We need the end piece that carries a tritium valve's face seal, 600 a year. Measure everything back from the crest of its sealing bead.

In front, the bead presses on a metal gasket, 19.8 mm outside and 11.2 mm inside, on a 14.5 mm circle. Behind, the piece joins a stub on the valve body permanently and gas-tight. The stub is 12.7 mm outside with a 10.2 mm bore, and ends 15 mm back.

A loose union nut is slipped on from behind before that joint is made. Its back bore is 15.5 mm, and its shoulder pushes forward on your part 4.8 mm back. Its 7/8-14 UNF thread leaves 20.2 mm free inside.

The gas is tritium, from vacuum to 10 bar, baked at 120 °C. No polymer may touch it.

Vacuum, tritium and a permanent joint point to 316L, turned from bar and electropolished, then butt-welded to the stub by an orbital head. For that weld the wall must match the stub's, so the tail is 12.7 mm outside with a 10.2 mm bore, a wall of 1.25 mm. It runs straight for 6.35 mm to give the head's collet a grip.

A 45 degree taper then leads up to a 15.2 mm shank, which guides the nut's 15.5 mm bore with 0.3 mm of play. The collar is 20.1 mm across, just inside the nut's thread. Its back face is 4.8 mm from the crest, where the shoulder pushes. The head in front steps down to 18.8 mm.

The bead is a 1 mm radius standing 0.4 mm proud of the face. It falls away on both sides, so the force stays on a narrow line.

The model, in build123d:

```python
"""Gland. z = 0 is the weld end and the bead's crest is at z = 15; PORT_TIP and STUB_END count from the valve's middle."""

import math
from build123d import *

EDGE = 0.3  # broken edges
PORT_BORE = 10.2
PORT_TIP = 48
BEAD_D, BEAD_H, BEAD_R = 14.5, 0.4, 1
HEAD_D, HEAD_L, COLLAR_D, COLLAR_END, SHANK_D = 18.8, 2.2, 20.1, 4.8, 15.2
TUBE_D, WELD_LAND, STUB_END = 12.7, 6.35, 33  # butt weld under the nut, between straight lands for the orbital head's collets
GLAND_L = PORT_TIP - STUB_END
WELD_TAPER = WELD_LAND + (SHANK_D - TUBE_D) / 2
UP = (Align.CENTER, Align.CENTER, Align.MIN)


def outline(*corners, bore=False):
    """(diameter, z) points of a turned outside or bore, from below; a third number chamfers that corner."""
    face = 2 if bore else -2
    path = [(corners[0][0] + face, corners[0][1]), *corners, (corners[-1][0] + face, corners[-1][1])]
    points = []
    for before, (d, z, *size), after in zip(path, corners, path[2:]):
        for other in (before, after) if size else ():
            share = size[0] / math.hypot((other[0] - d) / 2, other[1] - z)
            points.append((d + (other[0] - d) * share, z + (other[1] - z) * share))
        points += [] if size else [(d, z)]
    return points


def section(points):
    """The half section between an outline and its axis."""
    with BuildSketch(Plane.XZ) as half:
        Polygon(*dict.fromkeys([(0, points[0][1]), *[(d / 2, z) for d, z in points], (0, points[-1][1])]), align=None)
    return half.sketch


STUB = [(TUBE_D, 0), (TUBE_D, WELD_LAND), (SHANK_D, WELD_TAPER)]
BEAD_FOOT = GLAND_L - BEAD_H
GLAND_OUT = outline(*STUB, (SHANK_D, GLAND_L - COLLAR_END), (COLLAR_D, GLAND_L - COLLAR_END), (COLLAR_D, GLAND_L - HEAD_L, EDGE), (HEAD_D, GLAND_L - HEAD_L),
                    (HEAD_D, BEAD_FOOT, EDGE))

with BuildPart() as gland:
    revolve(section(GLAND_OUT), Axis.Z)
    with Locations((0, 0, GLAND_L - BEAD_R)):
        Torus(BEAD_D / 2, BEAD_R)  # sealing bead
    Cylinder(PORT_BORE / 2, GLAND_L, align=UP, mode=Mode.SUBTRACT)

result = gland.part
```
